Please design the bar between a height carriage and a tilting glue head.

Datum: carriage centre line, on the face where the bar seats; x right, y back, z up.

- The carriage has a horizontal groove, 25.1 high, 3 deep and 70 wide, centred on x 0. One M5 thread opens to the front at x -7.5, z 0.
- The head's swivel block is 10 wide and 24 high. It stands on the bar's front at x 24 and has one M5 thread facing back. The head must stay upright on that one screw.
- Users want to move the head up to 60 mm to the right, in even steps of 20 mm or less.

In a crash the needle pushes up with 31 N, 130 mm ahead of the datum face and 25 mm to the right of the swivel. Make 300 a year. Glue may drip on it.

The bar is milled from aluminium 6061-T6, 124 x 25 x 10 mm. Its 25 mm height fills the carriage groove, which keeps it level on one screw.

Five counterbored holes at 15 mm pitch serve the carriage thread. The innermost is at x -7.5, and each further hole sets the head 15 mm to the right. At the last one the bar still lies in the groove over 57 mm.

The swivel block sits in a front groove 10.1 mm wide and 1.5 mm deep, so it cannot turn. Its screw comes from behind, with the head sunk 5.5 mm to leave the seating face flat. Between groove and counterbore 3 mm of metal remains.

With the head set over by 60 mm, the needle is 74 mm beyond the carriage's edge. The push bends the bar with 31 x 74 = 2.3 N m, about 2 MPa, and twists it with 31 x 125 = 3.9 N m, about 6 MPa, on its full section. Corners have 3 mm chamfers.

CAD program (build123d, mm):

```python
"""Cross bar."""

import math
from typing import NamedTuple
from build123d import *

RIGHT = (1, 0, 0)
FRONT = (0, -1, 0)
REAR = (0, 1, 0)
PITCH = {3: 0.5, 4: 0.7, 5: 0.8, 6: 1, 8: 1.25, 10: 1.5}
CLEARANCE = {3: 3.4, 4: 4.5, 5: 5.5, 6: 6.6}
COUNTERBORE = {3: (6.2, 3.2), 4: (7.5, 4.2), 5: (9.5, 5.2)}
DRILL_POINT = 140
LEAD_IN = 0.4


class Holes(NamedTuple):
    """Like holes that are drilled from the face whose normal is way."""
    kind: str
    way: tuple
    at: list
    d: float
    depth: float
    blind: bool = False
    counterbore: tuple = None
    countersink: float = 0
    core_depth: float = 0
    both_ends: bool = False
    stretch: float = 0


def drilled(way, at, d, depth, **more):
    return Holes("drill", way, at, d, depth, **more)


def for_cap_screws(way, at, m, depth, sunk=None):
    return drilled(way, at, CLEARANCE[m], depth, counterbore=(COUNTERBORE[m][0], sunk or COUNTERBORE[m][1]))


BAR_X = (-82.5, 41.5)
BAR_H = 25
BAR_T = 10
BAR_CORNER = 3
BAR_HOLE_PITCH = 15
BAR_PLAY = 0.1
BAR_HOLES = drilled(FRONT, [(BAR_X[0] + k * BAR_HOLE_PITCH, -BAR_T, 0) for k in range(1, 6)], 6, BAR_T, counterbore=(11, 5.5))
SWIVEL_X = 24
SWIVEL_W = 10
SWIVEL_SEAT, SWIVEL_SEAT_W = 1.5, SWIVEL_W + BAR_PLAY  # a groove in the cross bar keeps the head upright
BAR_SWIVEL_HOLE = for_cap_screws(REAR, [(SWIVEL_X, 0, 0)], 5, BAR_T, sunk=5.5)
CUT = Mode.SUBTRACT


def across(width):
    return -width / 2, width / 2


def block(xs, ys, zs, mode=Mode.ADD):
    with Locations((min(xs), min(ys), min(zs))):
        Box(abs(xs[1] - xs[0]), abs(ys[1] - ys[0]), abs(zs[1] - zs[0]), align=Align.MIN, mode=mode)


def outline(points, plane=Plane.XY):
    """A face inside the points; a third number is the radius of the arc that ends there."""
    with BuildSketch() as face:
        with BuildLine():
            for a, b in zip(points, [*points[1:], points[0]]):
                RadiusArc(a[:2], b[:2], b[2]) if len(b) > 2 else Line(a[:2], b[:2])
        make_face()
    return plane * face.sketch


def drill(*tables):
    for holes in tables:
        r = holes.d / 2
        core = r - {"tap": PITCH.get(holes.d, 0) / 2, "ream": 0.1}.get(holes.kind, 0)
        mouth = holes.countersink / 2 or (r + LEAD_IN if holes.kind in ("seat", "ream") else 0)
        if holes.counterbore:
            wide, sunk = holes.counterbore[0] / 2, holes.counterbore[1]
            section = [(0, 0), (wide + LEAD_IN, 0), (wide, -LEAD_IN), (wide, -sunk), (r, -sunk)]
        else:
            section = [(0, 0), (mouth, 0), (r, r - mouth)] if mouth else [(0, 0), (r, 0)]
        section += [(r, LEAD_IN - holes.depth), (mouth, -holes.depth)] if holes.both_ends else [(r, -holes.depth)]
        if holes.blind and holes.kind != "seat":
            point = core / math.tan(math.radians(DRILL_POINT / 2))
            section += [(core, -holes.depth), (core, -holes.core_depth), (0, -holes.core_depth - point)]
        else:
            section.append((0, -holes.depth))
        if holes.stretch:
            section = [(0, 0), (mouth, 0), (r - LEAD_IN, -2 * LEAD_IN), (0, -2 * LEAD_IN)]
            with BuildSketch(*[Plane(at, RIGHT, holes.way) for at in holes.at]) as slots:
                SlotCenterToCenter(2 * holes.stretch, holes.d)
            extrude(slots.sketch, -holes.depth, mode=CUT)
        tool = Solid.revolve(outline(section, Plane.XZ).face(), 360, Axis.Z)
        with Locations(*[Plane(at, z_dir=holes.way) for at in holes.at]):
            add(tool, mode=CUT)


with BuildPart() as bar:
    block(BAR_X, (-BAR_T, 0), across(BAR_H))
    chamfer(bar.edges().filter_by(Axis.Y), BAR_CORNER)
    block([SWIVEL_X + x for x in across(SWIVEL_SEAT_W)], (-BAR_T, SWIVEL_SEAT - BAR_T), across(BAR_H), CUT)
    drill(BAR_HOLES, BAR_SWIVEL_HOLE)

result = bar.part
```
